Component tubes slope down into a feeder at the front left of a machine's deck. This arm holds up their outer ends, in front of the machine.

Coordinates: x to the right, y back from the deck's front edge, z up from its surface. The feeder's track, which vibrates along y on rubber buffers, begins at x = 0.5 and spans y = 8 to 58 and z = 15 to 28.
- Two rods, 6 mm across and 60 long, start at x = 0 and point right: at y = -235, z = 74 and y = -125, z = 44. Their ends have M3 threads.
- The deck has M4 threads at x = -16, y = 16 and 44.
- A post stands to the left of x = -41, and a tape bank behind y = 60.
- Five full tubes weigh under 0.5 kg. Allow 20 N down on the outer rod, for a hand that leans on it.
- People pass in front of it, so no sharp ends.
- 400 are needed a year.

The arm reaches 246 mm out from the deck and is loaded downward, so I stand a plate on edge: 3 mm stainless 304, laser-cut with one bend for the foot. Its outline follows the tubes' slope up to both rods.

The weakest section is at the root, where the arm is 20 mm high. With 20 N at the outer rod the moment is 20 x 243 = 4,860 N mm, and the bending stress 4,860 / (3 x 20² / 6) = 24 MPa. A hand at the rod's free end, 61.5 mm from the plate's middle, also twists the plate with 20 x 61.5 = 1,230 N mm. That adds a shear of 1,230 / (0.3 x 20 x 3²) = 23 MPa. Together they come to √(24² + 3 x 23²), about 46 MPa, and 304 yields at about 205 MPa. Farther out the arm is about 40 mm high, then tapers to a rounded end.

The foot is 24 mm wide and 44 mm long. It lies to the left, away from the vibrating track, and ends short of the post and the tape bank. Its two screws are 28 mm apart along the arm, where they resist tipping best; the rear one then takes about 130 N. The arm's lower edge runs 6 mm above the deck. Each rod needs one 3.4 mm hole.

The upright above the foot passes the vibrating track. With the foot's holes 16 mm from the face that carries the rods, the gap would be only 0.5 mm. A bend that is 1° off takes 0.45 mm of it at the top, and the screws' play in their holes another 0.25 mm, so the two could touch and rattle. Both holes therefore lie 1 mm nearer the bend, 15 mm from that face. Arm and rods so start at x = -1, with a gap of 1.5 mm to the track, of which 0.8 mm is left at worst, and 16 mm between foot and post. The five tubes lie 46 mm wide on the rods, and still end 6 mm short of the rods' free ends.

The part in FreeCAD (millimetres):

```python
"""Tube rest. Its origin lies on the deck's front edge, on the face that carries the rods."""

import math

import FreeCAD as App
import Part
from FreeCAD import Vector

DOWN = Vector(0, 0, -1)
RIGHT = Vector(1, 0, 0)
CLEAR = {2: 2.4, 2.5: 2.9, 3: 3.4, 4: 4.5, 5: 5.5}  # ISO 273 medium

REST_X, REST_T, REST_SCREWS = -196, 3, [(-211, 16), (-211, 44)]  # the upright stands 1.5 clear of the vibrating track
REST_RODS = [(-235, 74), (-125, 44)]


def drill(shape, points, way, d, depth):
    """Holes from a face that looks along way."""
    return shape.cut([Part.makeCylinder(d / 2, depth, Vector(*p), way * -1) for p in points])


def at_x(points, x):
    return [Vector(x, y, z) for y, z in points]


def line(a, b):
    return Part.LineSegment(a, b).toShape()


def arc(a, b, c):
    return Part.Arc(a, b, c).toShape()


def bent(width, height, t, r, y):
    """The section of a folded sheet: its outer faces meet at x = 0, z = 0, r is the inner radius."""
    c = r + t  # the bend's axis lies this far from both outer faces
    k = math.sqrt(0.5)
    a, b = Vector(-width, y, 0), Vector(-c, y, 0)
    outer = Vector(-c + c * k, y, c - c * k)
    d, e = Vector(0, y, c), Vector(0, y, height)
    f, g = Vector(-t, y, height), Vector(-t, y, c)
    inner = Vector(-c + r * k, y, c - r * k)
    h, i = Vector(-c, y, t), Vector(-width, y, t)
    return Part.Face(Part.Wire([
        line(a, b), arc(b, outer, d), line(d, e), line(e, f),
        line(f, g), arc(g, inner, h), line(h, i), line(i, a),
    ]))


rest = bent(24, 26, REST_T, REST_T, 52).extrude(Vector(0, -44, 0))

arm = Part.Wire(
    Part.makePolygon(at_x([(-70, 2 * REST_T), (8, 2 * REST_T), (8, 26)], 0)).Edges
    + [
        arc(*at_x([(8, 26), (-125, 52), (-232, 86)], 0)),
        arc(*at_x([(-232, 86), (-245, 79), (-244, 67)], 0)),
        arc(*at_x([(-244, 67), (-163, 19), (-70, 2 * REST_T)], 0)),
    ]
)
rest = rest.fuse(Part.Face(arm).extrude(Vector(-REST_T, 0, 0))).removeSplitter()

rest = drill(rest, at_x(REST_RODS, 0), RIGHT, CLEAR[3], REST_T)
rest = drill(rest, [(x - REST_X, y, 0) for x, y in REST_SCREWS], DOWN, CLEAR[4], REST_T)

result = rest
Part.show(result)
```
